A technician tightens each jar clamp of our bead mill by bare hand, many times a day. Please design the wheel for it. Normal torque is 1 N m, and a strong hand may reach 3 N m.

The wheel drives a steel hub with an 18 mm journal. Measured outward from the clamp leg's face, the journal ends at 11.5 mm. It has a flat 1 mm deep over its last 6.5 mm. Screw heads on the leg stand up to 3.65 mm from the same face and must not be touched. The clamp's spindle runs through the hub. Fully open, its end screw reaches 15.5 mm from the face, with a washer 9 mm across.

During a run the whole clamp shakes along the wheel's axis at about 364 m/s². It is wiped with detergent and 70% ethanol. Two per mill make 800 a year.

At 45 mm across, the wheel needs a pair of 22 N finger forces for 1 N m (1 / 0.045). A diamond knurl rolled on the rim gives grip, and both edges have 0.6 mm chamfers. It is turned from 303 stainless steel, which cuts freely and stands wiping with ethanol.

The wheel is 8.5 mm thick. An 18 mm bore goes 7 mm deep and stops on the hub's end, which sets the inner face 4.5 mm from the leg, 0.85 mm clear of the screw heads. A 9.5 mm eye through the remaining 1.5 mm lets the spindle's end and its 9 mm washer come out when the jaw opens.

One radial M4 set screw, 4 mm from the inner face, bears on the hub's flat. It also holds the wheel on: about 0.09 kg × 364 m/s² = 33 N pulls along the axis. The outer face has two blind holes, 6 mm across and 28 mm apart.

The model, in build123d:

```python
"""Handwheel. The origin lies on the axis in the inner face, 4.5 mm out from the clamp leg's face; z points outward."""

from build123d import *

SIDES = (-1, 1)  # the two blind holes lie at -y and +y
STAND = (Align.CENTER, Align.CENTER, Align.MIN)
PITCH = {3: 0.5, 4: 0.7, 5: 0.8, 6: 1, 8: 1.25, 10: 1.5}
JOURNAL_D = 18
HUB_BORE = 9.5
WHEEL_D = 45
WHEEL_T = 8.5
WHEEL_EDGE = 0.6
WHEEL_BORE_L = 7
WHEEL_EYE = HUB_BORE
WHEEL_HOLE_D, WHEEL_HOLE_L, WHEEL_HOLE_R, WHEEL_SCREW_Z = 6, 5, 14, 4


def on(point, way):
    """A place whose z points along way."""
    return Plane(point, z_dir=way).location


def blind_hole(place, d, depth, core=None):
    """A hole from place along its -z: d for depth, and below a thread 3 pitches of core drill; it ends in the drill's point."""
    core, end = (core, depth + 3 * PITCH[d]) if core else (d, depth)
    steps = [(core / 2, -depth), (core / 2, -end)] if end > depth else []
    with BuildPart() as hole:
        with BuildSketch(Plane.XZ):
            Polygon((0, 0), (d / 2, 0), (d / 2, -depth), *steps, (0, -end - 0.3 * core), align=None)
        revolve(axis=Axis.Z)
    return place * hole.part


with BuildPart() as part:
    Cylinder(WHEEL_D / 2, WHEEL_T, align=STAND)  # the rim's diamond knurl is rolled on the lathe, and drawn plain
    chamfer(part.edges().filter_by(GeomType.CIRCLE), WHEEL_EDGE)
    Cylinder(JOURNAL_D / 2, WHEEL_BORE_L, align=STAND, mode=Mode.SUBTRACT)
    Hole(WHEEL_EYE / 2)
    add([blind_hole(Pos(0, s * WHEEL_HOLE_R, WHEEL_T), WHEEL_HOLE_D, WHEEL_HOLE_L) for s in SIDES], mode=Mode.SUBTRACT)
    with Locations(on((0, 0, WHEEL_SCREW_Z), (1, 0, 0))):
        Cylinder(4 / 2, WHEEL_D, align=STAND, mode=Mode.SUBTRACT)

result = part.part
```
